- In a robot joint, a wire bundle comes out of a hollow shaft through the middle of a round circuit board. This piece holds the bundle there, so that the joint's turning never pulls on the plugs.
- Datum: the board's top face and the shaft's axis.
- Fixing points: two of the board's M3 screws, 43.7 mm apart, on a line 12.1 mm from the axis.
- Bundle: 4.2 mm thick, held with a cable tie about 18 mm above the board, close to the axis.
- Between the screws, keep the first 10 mm above the board free for its parts.
- Room: 25 mm from the board to the joint's cap, bundle included.
- Load: light, repeated pull and twist of the wires.
- 3,600 a year.

A small gate in 1 mm galvanised sheet does this. It is laser cut, brushed and bent, with no machining, which suits 3,600 a year of a lightly loaded piece.

Two feet, each 6.5 mm wide, go under the board's own screws through 3.4 mm holes, so the board needs no extra fixing. The upright stands 6 mm outside the line of the screws, 18.1 mm from the axis. Between its legs is a window 37 mm wide and 12 mm high, clear of the parts on the board.

From the top bar a lug, 5 mm wide, bends inward and ends 8.6 mm from the axis. The bundle is tied on it close to where it leaves the shaft. The lug's end widens to 8 mm, so the tie cannot slip off. The wires bend over this end, and square laser-cut edges can cut their insulation as they pull and twist. So the end's edges are rounded to 0.3 mm all round, by brushing the blank while it is still flat.

The gate is 18.5 mm high. With the bundle on top that makes 22.7 mm, inside the 25 mm available.

The model, in CadQuery:

```python
"""Cable bridge, lying on the outer face of its upright, with x as its height.
The board's top face is at x = -9.25; the shaft's axis runs along x at y = 0, z = 18.1."""

from math import radians, sin
import cadquery as cq

SHIELD = 1
BOARD_CIRCLE = 50
BOARD_SCREWS = (32, 148, 270)
LUG_W = 5
LUG_HEAD = (8, 1.5)
LUG_ROUND = 0.3  # edges of the lug's end, which the wires bend over; brushed before bending
BRIDGE_H, BRIDGE_BAR, BRIDGE_FOOT, BRIDGE_BACK = 18.5, 6.5, 9.5, 6  # over the board: holds the bus where it leaves the hollow shaft
BRIDGE_HALF = (BOARD_SCREWS[2] - BOARD_SCREWS[1]) / 2
BRIDGE_SPAN = BOARD_CIRCLE * sin(radians(BRIDGE_HALF))
CLEAR = {2: 2.2, 3: 3.4, 4: 4.5, 6: 6.6, 8: 9}


def bent_up(x, t, height, start):
    """Section of a flange that rises from a sheet on z = 0, with its outer face at x and an inner radius of t."""
    return (
        cq.Workplane("XZ")
        .moveTo(start, 0)
        .lineTo(x - 2 * t, 0)
        .tangentArcPoint((x, 2 * t), relative=False)
        .lineTo(x, height)
        .lineTo(x - t, height)
        .lineTo(x - t, 2 * t)
        .tangentArcPoint((x - 2 * t, t), relative=False)
        .lineTo(start, t)
        .close()
    )


def tie_lug(x, height):
    head = (
        cq.Workplane("XZ")
        .center(x - SHIELD / 2, height - LUG_HEAD[1] / 2)
        .rect(SHIELD, LUG_HEAD[1])
        .extrude(LUG_HEAD[0] / 2, both=True)
    )
    return bent_up(x, SHIELD, height, x - 4.5).extrude(LUG_W / 2, both=True).union(head)


def bridge_upright():
    """The upright of the cable bridge, lying flat: x is its height."""
    opening = (
        cq.Workplane("XY")
        .center(-BRIDGE_BAR, 0)
        .rect(BRIDGE_H, BRIDGE_SPAN - BRIDGE_BAR)
        .extrude(SHIELD)
        .edges("|Z")
        .fillet(2)
    )
    return (
        cq.Workplane("XY")
        .rect(BRIDGE_H - 6 * SHIELD, BRIDGE_SPAN + BRIDGE_BAR)
        .extrude(SHIELD)
        .cut(opening)
    )


bridge = bridge_upright().union(tie_lug(BRIDGE_H / 2, BRIDGE_FOOT))
bridge = bridge.faces(">Z").edges().fillet(LUG_ROUND)  # before the feet, which end at the same z

foot = (
    bent_up(BRIDGE_H / 2, SHIELD, BRIDGE_FOOT, BRIDGE_H / 2 - 4)
    .extrude(BRIDGE_BAR / 2, both=True)
    .rotate((0, 0, 0), (0, 0, 1), 180)
)
screw_hole = (
    cq.Workplane("YZ", origin=(-BRIDGE_H / 2, 0, BRIDGE_BACK))
    .circle(CLEAR[3] / 2)
    .extrude(SHIELD)
)
foot = foot.cut(screw_hole)
for y in (-BRIDGE_SPAN / 2, BRIDGE_SPAN / 2):
    bridge = bridge.union(foot.translate((0, y, 0)))

result = bridge
```
